A linear actuator raises the cutting head of a small harvester by pushing on a cross bar between the head's two side plates. We need that bar.

The plates' inner faces are 252 mm apart. Each is 4 mm thick with a 9 mm hole on the bar's axis, and can be reached from outside. The actuator's eye is 24 mm wide and sits in the middle; it will be bored to suit the bar, and turns on it by a few degrees at each lift. The actuator can stall at 3 kN, square to the bar. Normal lifting takes about 0.7 kN.

The place is wet and muddy and gets no grease. Build 50 a year.

The stall load decides the diameter. With 3 kN in the middle of a 252 mm span the moment is 3,000 x 252 / 4 = 189 N m. A 25 mm round bar has a section modulus of 1,534 mm³, so it sees 123 MPa. A 20 mm bar would reach 241 MPa, about the yield point of annealed stainless.

I choose 303 because the eye turns on the bare surface in mud: a coating would wear through there and the steel would rust, and 303 also cuts and taps well. Bright bar is used at its drawn diameter, so the lathe only faces it to 252 mm, chamfers the ends by 0.5 mm and taps them. Afterwards it is passivated.

Each end has an M8 thread 21 mm deep. One screw through each plate clamps the bar's end face to it, so the bar also holds the plates at their distance. There is no shoulder or groove to raise the stress in the middle.

The part in CadQuery (millimetres):

```python
"""Lift bar."""

from math import radians, tan
import cadquery as cq

PITCH = {3: 0.5, 4: 0.7, 5: 0.8, 6: 1, 8: 1.25, 10: 1.5, 12: 1.75, 14: 2}  # ISO 261
LEAD = 0.5
BAR_TAP = 21
HEAD_Y = 130
HEAD_T = 4
NECK_Y = HEAD_Y - HEAD_T
LIFT_BAR_D = 25


def tapped(m, depth):
    """Blind tapped hole down from the origin: countersink, thread, then four pitches of core hole and the drill's point."""
    core, floor = (m - PITCH[m]) / 2, depth + 4 * PITCH[m]
    profile = [(0, 0), (m / 2 + 0.3, 0), (m / 2, -0.3), (m / 2, -depth), (core, -depth), (core, -floor), (0, -floor - core * tan(radians(31)))]
    return cq.Workplane("XZ").polyline(profile).close().revolve(360, (0, 0), (0, 1))


def tie_bar(d, length, m=8):
    """Round bar, tapped at both ends."""
    hole = tapped(m, BAR_TAP)
    return (
        cq.Workplane("XY")
        .circle(d / 2)
        .extrude(length)
        .faces("<Z or >Z")
        .edges()
        .chamfer(LEAD)
        .cut(hole.mirror("XY"))
        .cut(hole.translate((0, 0, length)))
    )


def make_lift_bar():
    return tie_bar(LIFT_BAR_D, 2 * NECK_Y)


result = make_lift_bar()
```
